A nut for the hand clamp of a bath grab rail. It travels inside a hollow sliding arm and pulls the jaw shut. Datum: the face that bears on the arm's tail plate.

- Arm: 20 mm square bore, inner corners R2.5, which alone keeps the nut from turning. The nut needs 1 mm of float each way to find the screw's line.
- Tail plate: 13 mm hole on the axis.
- Screw: M10 x 1.5, stainless steel, greased. At full opening its tip lies 22 mm from the datum, where a stop washer meets the nut; at least 8 mm of thread must still be engaged.
- Two plastic pegs, 5 mm in diameter, enter from above and below, centred 6 mm from the datum, to within 6.5 mm of the axis. Through them the nut pushes the arm open.
- Pull: 2800 N.
- Damp, and seldom serviced. 30,000 a year.

Brass runs on stainless steel without galling and does not rust, and C360 cuts freely. An 18 mm square bar gives the 1 mm of float and keys the nut in the bore; its R1.2 corners need no machining.

The nut is 22 mm long, so it meets the stop washer just as the screw's tip comes level with its end. The thread has to be at that far end to stay whole. It takes the last 11 mm, about seven turns, and 2800 N presses its flanks at some 17 MPa.

The first 11 mm are bored plain at 10.5 mm. The peg hole lies in this part: 7.5 mm across, centred 6 mm from the face, it ends before the thread begins, so no turn is cut through. It is wider than the pegs so that the nut can float.

The blank is sawn, cross-drilled, then bored and tapped in a jig.

CAD program (FreeCAD, mm):

```python
"""Slider nut. It bears on the tail plate at z = 0."""

import FreeCAD as App
import Part
from FreeCAD import Vector

NUT = 18  # square bar, EN 12164; floats by 1 a side in the slider's bore
NUT_R = 1.2
NUT_L = 22
NUT_LEAD_IN = (10.5, 11)  # a plain bore before the thread: diameter, depth
NUT_POCKET_D = 7.5  # across the lead-in, for the two plastic pegs, by which the nut pushes the slider open
PEG_FROM_TAIL = 6
THREAD_D = 10

nut = Part.makeBox(NUT, NUT, NUT_L, Vector(-NUT / 2, -NUT / 2, -NUT_L))
upright = [e for e in nut.Edges if e.BoundBox.ZLength > NUT_L / 2]
nut = nut.makeFillet(NUT_R, upright)

thread = Part.makeCylinder(THREAD_D / 2, NUT_L, Vector(0, 0, -NUT_L))
lead_in = Part.makeCylinder(
    NUT_LEAD_IN[0] / 2, NUT_LEAD_IN[1], Vector(0, 0, -NUT_LEAD_IN[1])
)
pockets = Part.makeCylinder(
    NUT_POCKET_D / 2, 2 * NUT, Vector(0, -NUT, -PEG_FROM_TAIL), Vector(0, 1, 0)
)

result = nut.cut(thread).cut(lead_in).cut(pockets)
Part.show(result)
```
